This part is the air actuator on the back of a thumb in a hand trainer: it lengthens under pressure to curl the thumb and shortens under vacuum to open it.

- Seven holders carry it, 30, 29.5, 29, 32, 30.5 and 28 mm apart along its axis in the fist, with bends of 13, 4.5, 12, 24, 14 and 52° between them.
- At the first it joins, airtight, an LDPE spigot 8.1 mm in diameter and 4.4 mm long, which begins at a collar 1.05 mm behind the holder's middle.
- The next five are 7.5 mm wide, with 9.1 mm seats entered from the side through 7.8 mm.
- The last has a 1.4 mm wall, from 1 mm before the point to which the 28 mm runs to 0.4 mm past it, with a 5.5 mm seat, open to the side, and a hollow behind it. It must take push and pull.
- Cloth lies 12 mm below the axis.
- Over the last four gaps it shortens from 119.5 to about 96 mm.
- +100 kPa gives at least 11 N of thrust; limits 130 and -60 kPa.
- 50,000 strokes; 20,000 pieces a year.

Every joint in an air tube can leak, so this one is blown in a single piece, closed at its far end. LDPE blows thin and welds to the spigot.

Crests of 16 mm and roots of 10.5 mm with a 0.45 mm wall give a mean bore of 12.35 mm, or 120 mm², and 12 N at 100 kPa. The crests clear the cloth by 4 mm.

Each gap has four folds. In the 52° gap they close to about 2 mm each when the thumb is straight, and two walls take 0.9 mm. Crests and roots are rounded to spread the strain.

At each bracket the tube is a plain 9 mm neck, straight for 8 mm. The closed end narrows to a 5.4 mm stem for the slotted wall, then widens to an 8.4 mm knob: the shoulder pushes, the knob pulls.

The mould has the curve and length of the fist, so the tube rests closed, and it is opening that strains the folds. For that, vacuum gives 60 kPa on 120 mm², or 7.2 N, over 23.5 mm. Ordinary LDPE is probably too stiff: with the flanks reckoned as strips 3.9 mm long at 200 MPa, the last four gaps would need roughly 15 N if all their folds closed alike. But the 52° gap takes 12 mm of the stroke on a quarter of the folds and needs roughly 30 N, so the thumb would stay partly curled. Before the mould is cut, the tube needs a grade at most a sixth as stiff, which brings that gap to 5 N, and which still welds to the spigot and doesn't bow between the holders at 130 kPa. It should be tried first on the 52° gap, which folds up furthest. Fold life is untested.

The part in CadQuery (millimetres):

```python
"""Thumb bellows.

The base fitting is the first of the seven holders, the tip cap the last. The origin lies on the tube's axis, halfway along
the folds of the fifth gap, with X toward the closed end and Z off the hand.
"""

import math
import cadquery as cq

CREST_D, ROOT_D, NECK_D = 16, 10.5, 9
FOLDS = 4  # between two brackets
TUBE_WALL = 0.45
ROOT_R, CREST_R = 0.6, 0.8  # each round adds about its radius at a root, or takes it off at a crest, to or from the diameter at which its flanks would meet
NECK = 4  # the tube is straight so far on each side of a bracket's middle
STEM_D, KNOB_D, KNOB, KNOB_LEAN = 5.4, 8.4, 3, 0.4  # the closed end, which the tip cap holds
COLLAR = 1
BRACKET_W = 7.5
WEB, WEB_PLAY = 1.5, 0.2  # the first holder's back wall, and the gap from it to the spigot's collar
CAP_BACK = -1
CAP_WALL = 1.4
SECTIONS = ((30, 13), (29.5, 4.5), (29, 12), (32, 24), (30.5, 14), (28, 52))  # length and bend
OUTER_JOINT = -2  # the section over the thumb's end joint


def bend_radius(section):
    length, bend = section
    return (length - 2 * NECK) / math.radians(bend)


def along(section, share):
    """The tube's axis at that share of a section's folds, from the bracket behind it: X ahead, Z off the hand."""
    r = bend_radius(section)
    turn = cq.Location((0, 0, 0), (0, 1, 0), section[1] * share)
    return cq.Location((NECK, 0, -r)) * turn * cq.Location((0, 0, r))


def across(section):
    """From one bracket to the next."""
    return along(section, 1.0) * cq.Location((NECK, 0, 0))


def stations():
    """The tube's axis in the base fitting, in each bracket, and in the tip cap, seen from over the outer joint."""
    found = [cq.Location()]
    for section in SECTIONS:
        found.append(found[-1] * across(section))
    own = (found[:-1][OUTER_JOINT] * along(SECTIONS[OUTER_JOINT], 0.5)).inverse
    return [own * place for place in found]


BASE_WEB = WEB - BRACKET_W / 2  # its front face
INLET = BASE_WEB + WEB_PLAY + COLLAR  # where the tube begins


def fold_corners(section, closed):
    """A section's outline before it is rounded, as place on the axis, diameter and radius. The last one ends in stem and knob."""
    corners = [(cq.Location(), NECK_D, 0), (along(section, 0.0), NECK_D, ROOT_R)]
    for k in range(FOLDS):
        corners += [(along(section, (k + 0.5) / FOLDS), CREST_D + CREST_R, CREST_R),
                    (along(section, (k + 1) / FOLDS), ROOT_D - ROOT_R if k < FOLDS - 1 else NECK_D, ROOT_R)]
    shoulder, knob = CAP_BACK - WEB_PLAY, CAP_BACK + CAP_WALL + WEB_PLAY
    tip = [(shoulder - KNOB_LEAN, NECK_D), (shoulder, STEM_D), (knob, STEM_D), (knob + KNOB_LEAN, KNOB_D),
           (knob + KNOB - KNOB_LEAN, KNOB_D), (knob + KNOB, STEM_D / 2)]
    return corners + [(across(section) * cq.Location((x, 0, 0)), d, ROOT_R) for x, d in (tip if closed else [(0, NECK_D)])]


def position(place, x, z):
    return cq.Vector(*(place * cq.Location((x, 0, z))).toTuple()[0])


def fold_line(at, corners, side, wall):
    """That outline along the top or the bottom of the tube, drawn in by wall: three points at each round, and its end."""
    line = [position(at * place, 0, side * d / 2) for place, d, _ in corners]
    ways = [(b - a).normalized() for a, b in zip(line, line[1:])]
    inward = [way.cross(cq.Vector(0, -side, 0)) for way in ways]
    points = []
    for p, (_, _, radius), after, m, n in zip(line[1:], corners[1:], ways[1:], inward, inward[1:]):
        hollow = math.copysign(1, after.dot(m))  # 1 at a crest, whose centre lies inside the tube
        centre = p + (m + n) * (hollow * radius / (1 + m.dot(n)))
        reach = wall - hollow * radius
        points += [centre + way.normalized() * reach for way in (m, m + n, n)]
    return points + [line[-1] + inward[-1] * wall]


def ring(top, low):
    """The circle around the tube through a point of its top and one of its bottom."""
    plane = cq.Plane(origin=(top + low) * 0.5, xDir=(0, 1, 0), normal=cq.Vector(0, 1, 0).cross(top - low))
    return cq.Workplane(plane).circle((top - low).Length / 2).val()


def flank(span):
    """The skin lofted through some circles, without its ends."""
    return cq.Workplane(obj=cq.Solid.makeLoft(span)).faces("not %PLANE").val()


def tube_body(wall=0, past=0):
    """A tube as a solid, drawn in by wall and lengthened at its inlet by past: lofted through circles, round and flank in turn."""
    places = stations()
    r = NECK_D / 2 - wall
    circles = [ring(position(places[0], INLET - past, r), position(places[0], INLET - past, -r))]
    for k, (at, section) in enumerate(zip(places, SECTIONS), 1):
        closed = k == len(SECTIONS)
        corners = fold_corners(section, closed)
        top, low = (fold_line(at, corners, side, wall) for side in (1, -1))
        circles += [ring(a, b) for a, b in zip(top, low)][:None if closed else -1]
    spans = [circles[:2]]
    for k in range(1, len(circles) - 1, 3):
        spans += [circles[k:k + 3], circles[k + 2:k + 4]]
    ends = [cq.Face.makeFromWires(circles[0]), cq.Face.makeFromWires(circles[-1])]
    return cq.Solid.makeSolid(cq.Shell.makeShell(ends + [flank(span) for span in spans])).fix()


outside, room = tube_body(), tube_body(TUBE_WALL, past=1)

result = cq.Workplane(obj=outside).cut(cq.Workplane(obj=room))
```
